One seal must grip and seal any round cable from 12 to 20 mm in an explosion-proof gland, and hold it against 20 N per mm of diameter.

Take the housing's mouth as datum. The bore is 30.4 mm, threaded to 13.8 mm deep and smooth to 18.8 mm. It then narrows at 40 degrees to the axis, reaching 20.5 mm at 24.7 mm deep, and runs on at that size to 40 mm. A flat metal ring with a 21 mm hole pushes the seal from behind, at most to 17.2 mm deep. The seal's back must start no nearer the mouth than 7 mm, or the screw behind won't catch its thread.

With no cable, a flat disc lies behind the seal, and the seal must close against disc and housing. Oil, -20 to +80 °C. 20,000 a year.

Rubber keeps its volume when it is squeezed, so what counts is having enough of it to fill the space round the thinnest cable. A sleeve 30 mm outside, 20.4 mm in the bore and 16 mm long holds 5,210 mm³. With the ring at 17.2 mm, the space round a 12 mm cable is 3,350 mm³ up to the narrow bore. The surplus flows up to 9 mm down that bore, less what bulges back through the ring's hole. No travel is left at that size, so the hold on thin cables is the weak point and must be tested.

The nose has the housing's 40 degree slope, down to 22 mm, so it seats over a broad band with or without a cable. Its back then starts 7.8 mm deep.

Nitrile of 65 Shore A stands the oil. The sleeve is compression moulded round a core pin. The mould parts at the edge of the 1.5 mm rear chamfer, which keeps flash off the nose.

The model, in CadQuery:

```python
"""Cable seal. Its back is on z = 0, 7.8 mm deep in the housing, and its nose points to +Z, away from the mouth."""

from math import radians, tan
import cadquery as cq

CONE = 40  # to the axis, on the seal's nose; the seat matches it
INSERT_D = 30
SEAL_BORE, SEAL_L, NOSE_D = 20.4, 16, 22  # 65 Shore A; the slack bore clears the largest cable
HEEL_D, HEEL_L = 28.5, 1.5  # the chamfer at the seal's back
NOSE_L = (INSERT_D - NOSE_D) / 2 / tan(radians(CONE))

seal = (
    cq.Workplane("XZ")
    .polyline([
        (SEAL_BORE / 2, 0),
        (HEEL_D / 2, 0),
        (INSERT_D / 2, HEEL_L),
        (INSERT_D / 2, SEAL_L - NOSE_L),
        (NOSE_D / 2, SEAL_L),
        (SEAL_BORE / 2, SEAL_L),
    ])
    .close()
    .revolve(360, (0, 0, 0), (0, 1, 0))
)

result = seal
```
